A 12 kg drone battery needs a lid that also carries its handle and its plug. Datum: centre of the case's rim; y toward the tail, z up, in mm.

- The case is 277 x 133 outside. It has lugs for 3.5 tapping screws at (±143, ±42).
- Busbars and their screws, between x = -28 and 28, reach z = 20. The other parts in the case stay below the rim, but for a 14 mm power button at (100, 0). It reaches z = 31, and its 22 mm gasket, 2 mm thick, lies under the lid on a shoulder at z = 25.9.
- The plug hangs behind the case. Its flange, 100.8 wide and 4 thick, covers y = 65 to 117.4 and is screwed from below at (±42, 98).
- A sprung latch hook, 24 wide, reaches forward to y = 120.5 with its underside at z = 5.4. It must catch the lid as the pack drops in.
- A neighbouring cover leaves an opening 114 wide, ending at y = 126.
- The handle is screwed on from inside at (±62, 0) and lifts the whole pack.
- Sealed against washing; must not feed a cell fire.
- 30,000 a year.

Fire decides the material: flame-retardant PC-ABS, which is also tough enough for a pack that gets dropped. The lid is one moulding with 2.5 mm walls and 3 degrees of draft.

It is 30 mm high, which leaves 27.5 mm inside over parts that reach 20 mm. Toward the tail it grows a nose 106 mm wide, reaching y = 120. The plug's flange fits into its open underside and closes it. Two long posts take the plug's screws.

On the nose's rear edge is a ledge 32 mm wide and 5 mm high. It projects 5 mm, so it pushes the hook back on the way down and ends just under it.

Lifting 12 kg puts about 60 N on each handle screw. Two ribs beside each screw cross the lid from wall to wall and carry that load to the sides. They start at z = 28, just inside the roof; from z = 29 their ends would poke 0.2 mm out of the lid's rounded top edge. Four lugs match the case's screws.

The button has a 15 mm hole, and the flat roof round it presses on the gasket. The rim is plain, to be bedded in sealant. The handle's screws pass through the roof in 3.9 mm holes that would let wash water in, so their heads are bedded in sealant too.

One failing 30 Ah cell can give off 30 litres of gas or more, and without a vent each bar of pressure would lift the lid with 277 x 133 x 0.1 = 3,700 N. So the roof has a 30 mm hole at (-100, 0), closed by a bought vent. Its watertight membrane lets air through, as 30 degrees of warming would otherwise raise the pressure by 0.1 bar, and it bursts at about 0.1 bar, or 370 N on the lid. The vent's flange, at most 50 mm across, is bedded in sealant on the flat roof. A wash jet of 10 m/s presses with 0.5 bar, so a cap shields the membrane. The cap's sides leave at least the hole's own 700 mm2 open for the gas, but are shut toward -y, where the plastic spray tank stands 75 mm from the hole's centre. The cells' gas rate has still to confirm the hole's size.

The model, in CadQuery:

```python
"""Battery lid. Reaches out behind the case, where the plug hangs from it and the latch holds it. Its rim, the plug's flange, the vent and the heads of the handle's screws are bedded in sealant."""

import math
import cadquery as cq

SIDES = (1, -1)
PILOT = {2.9: 2.3, 3.5: 2.8}
BATTERY_HALF = (138.5, 66.5)
BATTERY_WALL = 2.5
LID_H = 30
LID_SCREWS = [(x, y) for x in (143, -143) for y in (42, -42)]
PLUG_Y = 98
PLUG_SCREW = 42
HANDLE_X = 62
BUTTON_X = 100
VENT_X = -100
LEDGE = 5


def lid_outline(by):
    """The lid's outline, moved inward."""
    x, y = BATTERY_HALF[0] - by, BATTERY_HALF[1] - by
    neck, back = 53 - by, PLUG_Y + 22 - by
    points = [(x, -y), (x, y), (neck, y), (neck, back), (-neck, back), (-neck, y), (-x, y), (-x, -y)]
    return (
        cq.Sketch()
        .polygon([*points, points[0]])
        .vertices("<X or >X")
        .fillet(12 - by)
        .reset()
        .vertices(">Y")
        .fillet(8 - by)
        .reset()
        .vertices(cq.selectors.BoxSelector((-60, y - 1, -1), (60, y + 1, 1)))
        .fillet(4 + by)
        .reset()
    )


def lid_form(depth):
    height = LID_H - depth
    narrowed = lid_outline(depth + height * math.tan(math.radians(3)))
    return (
        cq.Workplane("XY")
        .placeSketch(lid_outline(depth), narrowed.moved(cq.Location(cq.Vector(0, 0, height))))
        .loft(ruled=True)
    )


posts = [(s * PLUG_SCREW, PLUG_Y) for s in SIDES]

screw_pads = (
    cq.Workplane("XY")
    .pushPoints(LID_SCREWS)
    .placeSketch(cq.Sketch().rect(12, 9).vertices().fillet(4).reset())
    .extrude(3, taper=2)
)

# for the latch
latch_pad = (
    cq.Workplane("XY", origin=(0, PLUG_Y + 19 + (3 + LEDGE) / 2, 0))
    .placeSketch(cq.Sketch().rect(32, 3 + LEDGE).vertices().fillet(2).reset())
    .extrude(LEDGE, taper=2)
)

# ribs under the handle
ribs = (
    cq.Workplane("XY", origin=(0, 0, LID_H - 2))
    .pushPoints([(s * HANDLE_X + x, 0) for s in SIDES for x in (6, -6)])
    .rect(1.8, 2 * (BATTERY_HALF[1] - 2))
    .extrude(10 - (LID_H - 2), taper=0.5)
)

bosses = (
    cq.Workplane("XY", origin=(0, 0, 4))
    .pushPoints(posts)
    .circle(7.5 / 2)
    .extrude(LID_H - 1 - 4, taper=-0.5)
)

pilots = (
    cq.Workplane("XY", origin=(0, 0, 3))
    .pushPoints(posts)
    .circle((PILOT[3.5] + 0.1) / 2)
    .extrude(LID_H - 2 - 3, taper=0.5)
)

lid = (
    lid_form(0)
    .faces(">Z")
    .edges()
    .fillet(3)
    .union(screw_pads)
    .union(latch_pad)
    .cut(lid_form(BATTERY_WALL))
    .union(ribs)
    .union(bosses)
    .cut(pilots)
)

lid = (
    lid.copyWorkplane(cq.Workplane("XY", origin=(0, 0, LID_H)))
    .pushPoints([*LID_SCREWS, *((s * HANDLE_X, 0) for s in SIDES)])
    .hole(3.9)
    .pushPoints([(BUTTON_X, 0)])
    .hole(15)  # power button
    .pushPoints([(VENT_X, 0)])
    .hole(30)  # vent for a failing cell's gas
)

result = lid
```
